A heavy drone's rotor has two blades, each free to swing on an upright pivot 42 mm from the shaft so that it folds for transport; this is the blade for rotors that turn clockwise seen from above. It takes a 14 mm bush, 10 mm long, runs between two 26 mm thrust washers 12 mm apart, and must turn 85° either way past a 32 mm post under the pivot and its twin's pivot 84 mm away. The pair lifts 415 N at 3,770 rpm and must not flutter below 3,800 rpm, in rain and smoke; the neighbouring rotor's shaft is 1,070 mm away with an equal propeller, and 800 blades a year are needed.

With 800 a year and every blade needing the same balance, moulding wins over machining. PA6-GF30 is tough and stiff enough, but loses strength when damp, so the root is generous.

The tip lies 468 mm from the pivot, which makes a 1,020 mm propeller and leaves about 50 mm to its neighbour. The chord grows from 41 mm at the neck to 83 mm at 124 mm out, then narrows to 31 mm. Pitch falls from about 15° there to 7° at the tip, as the speed rises.

The blade climbs outward from its root, so its own pull bends it down against the lift. The section is thickest at 22 % of the chord and thins to a 0.8 mm trailing edge, which moves the mass forward against flutter.

A solid 12 mm root would mould with voids. The underside is hollowed between three ribs, and the eye has ten pockets a face around a 4 mm web. The spokes between them carry the pull to the bush, whose hole is reamed. First mouldings need a damp pull test and an overspeed run.

CAD program (build123d, mm):

```python
"""Clockwise blade."""

import math
from build123d import *

BOSS_D = 32
ROOT_T = 12
BLADE_BUSH = (14, 10)
BLADE_ROWS = [(2, 15.5, -5.5, -15.5, -5.5, 10), (26, 18, -5, -23, -5.5, ROOT_T), (124, 22, 10, -58, -11, 7), (286, 18, 10.5, -39, -3, 5.7), (468, 12, 9, -19, 5, 3)]
BLADE_EDGE, TRAILING_EDGE = 1.4, 0.8  # blunt edges
BLADE_WALL, BLADE_CAMBER = 5.5, [(0, 0), (0.06, 0.56), (0.22, 1), (0.45, 0.77), (0.7, 0.35), (1, 0)]  # a thick nose and a thin tail keep the blade from twisting and fluttering
SHANK_END, SHANK_WALL, SHANK_CAMBER = BLADE_ROWS[1][0], 4.5, [(0, 0), (0.08, 0.64), (0.3, 0.97), (0.65, 0.93), (1, 0)]  # the neck's section is fuller than the aerofoil's
BLADE_HOLLOW, BLADE_RIBS, BLADE_RIB_T = (0.1, 0.88), (0.3, 0.49, 0.68), 3.6  # the underside is cambered and ribbed at these parts of the chord
EYE_RING_D, EYE_BLEND_R = 30, 1.2  # the ribs blend into this ring under the eye
EYE_POCKETS, EYE_POCKET, EYE_POCKET_R, EYE_WEB = 10, (4.2, 1.8), 11.1, 4  # the eye is cored from both faces; the spokes between its pockets carry the ribs on to the bush
EYE_TAPER = 1.5
EYE_DRAFT = math.tan(math.radians(EYE_TAPER))


def turned(profile, along_x=False):
    """The half section of a turned piece from (radius, place on the axis) pairs."""
    with BuildSketch(Plane.XZ) as half:
        with BuildLine():
            Polyline(*[(z, r) if along_x else (r, z) for r, z in profile], close=True)
        make_face()
    return half.sketch


def section_sizes(x):
    """The back's curve, the trailing edge's land and the wall, so far from the pivot."""
    return (BLADE_CAMBER, TRAILING_EDGE, BLADE_WALL) if x > SHANK_END else (SHANK_CAMBER, BLADE_EDGE, SHANK_WALL)


def aerofoil(x, lead_y, lead_z, trail_y, trail_z, thickness, hand):
    """A flat-bottomed section with a small land at each edge."""
    lead, trail, (camber, land, _) = Vector(hand * lead_y, lead_z), Vector(hand * trail_y, trail_z), section_sizes(x)
    with BuildSketch(Plane.YZ.offset(x)) as section:
        with BuildLine():
            back = Spline(*[lead + (trail - lead) * f + Vector(0, BLADE_EDGE + (land - BLADE_EDGE) * f + rise * (thickness - BLADE_EDGE)) for f, rise in camber])
            Polyline(back @ 1, trail, lead, back @ 0)
        make_face()
    return section.sketch


def on_chord(row, part):
    """The y and z of a blade's flat underside, so far from the leading edge."""
    _, lead_y, lead_z, trail_y, trail_z, _ = row
    return lead_y + (trail_y - lead_y) * part, lead_z + (trail_z - lead_z) * part


def blade_hollow(hand):
    """What the mould's core takes from the underside: a smaller loft that leaves an even wall, but for three ribs and the eye."""
    with BuildPart() as hollow:
        with Locations((0, 0, -BLADE_EDGE - 0.3)):
            add(Solid.make_loft([aerofoil(row[0], *on_chord(row, BLADE_HOLLOW[0]), *on_chord(row, BLADE_HOLLOW[1]), max(row[5] - section_sizes(row[0])[2], 0.2) + BLADE_EDGE + 0.3, hand).wire() for row in BLADE_ROWS[:4]], ruled=True))
        with BuildSketch(Plane.XY.offset(-ROOT_T)) as ribs:
            Circle(EYE_RING_D / 2)
            for part in BLADE_RIBS:
                with BuildLine():
                    rib = Line(*[(row[0], hand * on_chord(row, part)[0]) for row in BLADE_ROWS[1:3]])
                SlotCenterPoint(rib @ 0.42, rib @ 1, BLADE_RIB_T)
            fillet([v for v in ribs.vertices() if 0 < v.X < EYE_RING_D / 2], EYE_BLEND_R)
        extrude(amount=2 * ROOT_T, taper=-1, mode=Mode.SUBTRACT)
    return hollow.part


def blade_body(hand):
    with BuildPart() as body:
        loft([aerofoil(*row, hand) for row in BLADE_ROWS], ruled=True)
        split_z = BLADE_ROWS[0][2] + BLADE_EDGE / 2
        eye = [(BOSS_D / 2 - (ROOT_T / 2 + split_z) * EYE_DRAFT, -ROOT_T / 2), (BOSS_D / 2, split_z), (BOSS_D / 2 - (ROOT_T / 2 - split_z) * EYE_DRAFT, ROOT_T / 2)]
        revolve(turned([(0, -ROOT_T / 2), *eye, (0, ROOT_T / 2)]), Axis.Z)
    return body.part


def blade_blank(hand):
    """As moulded, with the eye cored undersize."""
    with BuildPart() as piece:
        add(blade_body(hand))
        add(blade_hollow(hand), mode=Mode.SUBTRACT)
        core = BLADE_BUSH[0] / 2 - 1
        revolve(turned([(0, -ROOT_T / 2), (core, -ROOT_T / 2), (core + ROOT_T * EYE_DRAFT, ROOT_T / 2), (0, ROOT_T / 2)]), Axis.Z, mode=Mode.SUBTRACT)
        for side in (1, -1):
            with BuildSketch(Plane((0, 0, side * ROOT_T / 2), (1, 0, 0), (0, 0, -side))):
                with PolarLocations(EYE_POCKET_R, EYE_POCKETS, 180 / EYE_POCKETS):
                    SlotOverall(*EYE_POCKET, rotation=90)
            extrude(amount=(ROOT_T - EYE_WEB) / 2, taper=EYE_TAPER, mode=Mode.SUBTRACT)
    return piece.part


hand = -1

with BuildPart() as piece:
    add(blade_blank(hand))
    Hole(BLADE_BUSH[0] / 2)

result = piece.part
```
